Two parallel shafts in a robot's wrist are linked by an idler, and each needs a gear on its end, so 600 gears are made a year. Measured outward from the face of the shaft's 12 × 24 × 6 ball bearing, whose inner ring is 15.8 mm across, the Ø12 shaft ends at 14.5 mm and has a 3 × 3 × 10 key centred at 8 mm that stands 1.2 mm proud; the bearing's Ø24 housing ends at 3 mm, level with the floor of the gear room, and the idler, 22 teeth of module 2 between 4.5 and 15 mm, lies 44 mm away. An end screw with a Ø15 washer clamps the gear against the bearing, in grease, at 2,920 rpm with 5 N m at peak.

Equal speeds at a 44 mm centre distance mean 22 teeth of module 2, the same as the idler. The teeth run from 4.5 to 15 mm, which keeps them 1.5 mm off the floor of the room. The tooth force is 5 N m ÷ 0.022 m = 230 N, and 16MnCr5, hobbed and case-hardened, leaves plenty in hand for wear.

The gear also works as a spacer. Its 15 mm length stands 0.5 mm past the shaft's end, so the washer clamps the gear and not the shaft.

A Ø14.5 land, 1 mm long, touches the bearing's inner ring alone; anything over 15.8 mm could rub on the outer ring.

Behind the teeth the hub is Ø20. That leaves 2.5 mm of metal over the keyway, and 2 mm of air inside the Ø24 housing. The bore is ground to Ø12, and the keyway runs right through, so it can be cut in one straight pass.

The part in CadQuery (millimetres):

```python
"""Train gear. Z points outward along the shaft; the bearing's face lies at z = 54."""

import math
import cadquery as cq

MODULE, BACKLASH = 2, 0.04
TRAIN_TEETH = 22
MITRE_END = 69
SMALL_KEY = (3, 10)
KEY_DEPTH = {5: 3, 3: 1.8}
LEAD = 0.5
BORE = 12


def cos(degrees):
    return math.cos(math.radians(degrees))


def involute(module, teeth, radius, backlash):
    """Half the angle, in radians, that a 20 degree tooth takes at a radius."""
    pitch = module * teeth / 2

    def roll(r):
        a = math.acos(min(1, pitch * cos(20) / r))
        return math.tan(a) - a

    return (math.pi * module / 2 - backlash) / (2 * pitch) + roll(pitch) - roll(radius)


def spur_teeth(module, teeth, start, end):
    """The gaps of a spur gear whose first tooth points along X."""
    pitch = module * teeth / 2
    root, tip = pitch - 1.25 * module, pitch + module
    foot = max(root, pitch * cos(20))
    radii = [foot + (tip + 0.2 - foot) * t for t in (0, 0.15, 0.5, 1)]

    def side(r, way):
        angle = way * (math.pi / teeth - involute(module, teeth, r, BACKLASH))
        return (r * math.cos(angle), r * math.sin(angle))

    gap = (
        cq.Workplane("XY", origin=(0, 0, start))
        .moveTo(*side(foot, 1))
        .spline([side(r, 1) for r in radii[1:]], includeCurrent=True)
        .lineTo(tip + 2, 0)
        .lineTo(*side(radii[-1], -1))
        .spline([side(r, -1) for r in radii[-2::-1]], includeCurrent=True)
        .lineTo(*side(root, -1))
        .lineTo(*side(root, 1))
        .close()
        .extrude(end - start)
        .val()
    )
    return (
        cq.Workplane("XY")
        .polarArray(0, 180 / teeth, 360, teeth)
        .eachpoint(lambda loc: gap.moved(loc))
    )


def key_top(d, key):
    return d / 2 + key[0] - KEY_DEPTH[key[0]] + 0.3


def tip(module, teeth):
    return module * (teeth + 2)


CROSS_HUB = 48 + 6
TRAIN_RIM = (58.5, MITRE_END)
TRAIN_HUB, TRAIN_LAND = 20, (14.5, CROSS_HUB, CROSS_HUB + 1)  # the hub walls the keyway in; its land bears on the inner ring alone

land, hub, rim, bore = TRAIN_LAND[0] / 2, TRAIN_HUB / 2, tip(MODULE, TRAIN_TEETH) / 2, BORE / 2
profile = [
    (land, CROSS_HUB),
    (land, TRAIN_LAND[2]),
    (hub - LEAD, TRAIN_LAND[2]),
    (hub, TRAIN_LAND[2] + LEAD),
    (hub, TRAIN_RIM[0]),
    (rim - LEAD, TRAIN_RIM[0]),
    (rim, TRAIN_RIM[0] + LEAD),
    (rim, MITRE_END - LEAD),
    (rim - LEAD, MITRE_END),
    (bore + LEAD, MITRE_END),
    (bore, MITRE_END - LEAD),
    (bore, CROSS_HUB + LEAD),
    (bore + LEAD, CROSS_HUB),
]

# A keyway along Z, on the side of +X.
keyway = cq.Workplane("XY", origin=(0, 0, CROSS_HUB)).box(
    key_top(BORE, SMALL_KEY), SMALL_KEY[0], MITRE_END - CROSS_HUB, centered=(False, True, False)
)

result = (
    cq.Workplane("XZ")
    .polyline(profile)
    .close()
    .revolve(360, (0, 0, 0), (0, 1, 0))
    .cut(spur_teeth(MODULE, TRAIN_TEETH, *TRAIN_RIM))
    .cut(keyway)
)
```
